Two of these hold a petrol tank down on its shelf. Datum: the middle of the tank's floor.

- The tank is 450 mm long, of 2 mm steel, with a flat floor. It must not be drilled.
- The shelf has M6 threads 243 mm to each side of the datum, in two rows 110 mm apart. The bolts have 14.2 mm flanges and go in from above.
- The shelf is solid from 35 to 95 mm either side of the tank's lengthwise middle line, and open between.
- A wall stands 274 mm from the datum at one end.
- Full tank 17 kg, with shocks of 3 g: 125 N at each bolt.
- Vibration, and petrol now and then.
- 600 a year.

A plain strap under the whole length of the tank does the job. It is welded to the floor's outside, so the fuel space stays unpierced, and it also backs the thin floor where the tank rests.

The strap is 516 mm long and sticks out 33 mm past each end of the tank. The bolts sit 18 mm out, which leaves about 11 mm between their flanges and the tank for a socket. The end stays 16 mm from the wall.

At 125 N on an 18 mm lever, a section of 40 × 3 mm sees 2,250 / 60 = 37.5 MPa, so 3 mm S235 is ample. The 40 mm width lies wholly on the solid part of the shelf, from 35 to 75 mm. Holes are 6.6 mm. It is laser-cut flat with 5 mm corners and no bend.

CAD program (build123d, mm):

```python
"""Tank foot. The origin is the middle of its underside, on the shelf, with x along the tank and z up; the datum, the middle of the tank's floor, lies 3 mm higher and 55 mm to the side."""

from functools import cache
from build123d import *

SIDES = (1, -1)
CLEAR = {5: 5.5, 6: 6.6, 8: 9, 10: 11, 12: 13.5, 14: 15.5, 16: 17.5}
TANK_FOOT = (516, 40, 3)
TANK_BOLTS = 486


def holes(d, points):
    """Round holes in the sketch that is open."""
    with Locations(*points):
        Circle(d / 2, mode=Mode.SUBTRACT)


@cache
def make_tank_foot():
    with BuildPart() as foot:
        with BuildSketch():
            RectangleRounded(*TANK_FOOT[:2], 5)
            holes(CLEAR[6], [(side * TANK_BOLTS / 2, 0) for side in SIDES])
        extrude(amount=TANK_FOOT[2])
    return foot.part


result = make_tank_foot()
```
